We need a lifting hook for the base of a furnace power cabinet. The crane picks the cabinet up by four of them, two on the front base channel and two on the rear, each 30 mm from the channel's end.

- Load: the cabinet weighs 2,000 kg dry. A spreader keeps the slings upright and shares the load, so each hook takes 4.9 kN straight up. Check it also for two diagonal hooks taking everything.
- Mounting: the channel's outer face is flat, upright and 75 mm high, and its lower edge stands on the floor.
- Sling: the rigger slips on a soft eye up to 12 mm thick while the cabinet stands on the floor. The eye must stay on if the sling slackens by up to 30 mm.
- Surroundings: a foundry floor that is hosed down. Hands and slings touch the edges.

At 60 cabinets a year that makes 240 hooks.

The eye has to go on from below and stay on when the sling slackens a little, so the hook is an arm with a beak that points down. It is cut from 15 mm S235 plate, milled to a 3 mm radius along its edges, tumbled to take off the burrs, and welded to the channel.

The beak ends 15 mm above the floor, which lets a 12 mm eye pass under it. It hangs 37 mm below the seat, so an eye that drops by 30 mm is still behind it. The slot narrows from about 35 mm at its mouth to 25 mm at the seat and brings the eye to rest about 30 mm from the channel.

The arm is most stressed about 20 mm out, where it is 22 mm deep: 4.9 kN × 10 mm over 15 × 22²/6 mm³ is 40 MPa, or 43 with the edges rounded. With two hooks taking everything it is 86 MPa, against a yield of 235. The back edge is 67 mm high, for a long weld within the channel's 75 mm.

The 3 mm radius is for the sling. Tumbling alone would round the edges by 0.5 mm at most, which is enough for hands, but a loaded sling can be cut by any edge whose radius is smaller than its own thickness, here up to 12 mm. The eye bends round both edges of the seat, and its legs brush the arm's upper edges as they draw together, so the radius follows the whole outline except the welded back. It doesn't make the hook safe for a bare eye: the 15 mm plate has no room for 12 mm radii, so the eye must also wear a cut-resistant sleeve at every lift. Walls of 2 mm already make a 12 mm eye 16 mm thick, too much for the 15 mm under the beak, so the sleeve must be one that slides along the eye. The rigger slips the eye on bare, then draws the sleeve through the slot until it covers the eye wherever it touches the hook. The seat has room for 20 mm, which allows walls of up to 4 mm. The lifting instructions must say so. The sleeve belongs to the sling and isn't in the model below.

CAD program (FreeCAD, mm):

```python
"""Lifting lug. A sling's eye goes under its beak."""

import math

import FreeCAD as App
import Part
from FreeCAD import Vector

HOOK_T = 15
EDGE_R = 3  # along the edges that a sling's eye touches; the outline's outer corners need more


def contour(points, x):
    """A closed outline through (u, v) or (u, v, corner radius)."""
    corners = [Vector(x, p[0], p[1]) for p in points]
    count = len(points)
    starts, mids, stops = [], [], []
    for i, p in enumerate(points):
        corner = corners[i]
        if len(p) == 2:
            starts.append(corner)
            mids.append(None)
            stops.append(corner)
            continue
        r = p[2]
        back = (corners[i - 1] - corner).normalize()
        ahead = (corners[(i + 1) % count] - corner).normalize()
        half = back.getAngle(ahead) / 2
        setback = r / math.tan(half)
        inward = (back + ahead).normalize()
        starts.append(corner + back * setback)
        mids.append(corner + inward * (r / math.sin(half) - r))
        stops.append(corner + ahead * setback)

    edges = []
    for i in range(count):
        if mids[i] is not None:
            edges.append(Part.Arc(starts[i], mids[i], stops[i]).toShape())
        edges.append(Part.LineSegment(stops[i], starts[(i + 1) % count]).toShape())
    return Part.Face(Part.Wire(edges))


piece = contour(
    [(0, 6), (0, 73), (-60, 68, 6), (-60, 15, 4), (-51, 15, 4), (-43, 52, 10), (-18, 52, 10), (-15, 6, 4)],
    -HOOK_T / 2,
).extrude(Vector(HOOK_T, 0, 0))
outline = [e for e in piece.Edges if e.BoundBox.XLength < 1 and e.BoundBox.YMin < -1]  # on both faces, but not at the welded back
piece = piece.makeFillet(EDGE_R, outline)

result = piece
Part.show(result)
```
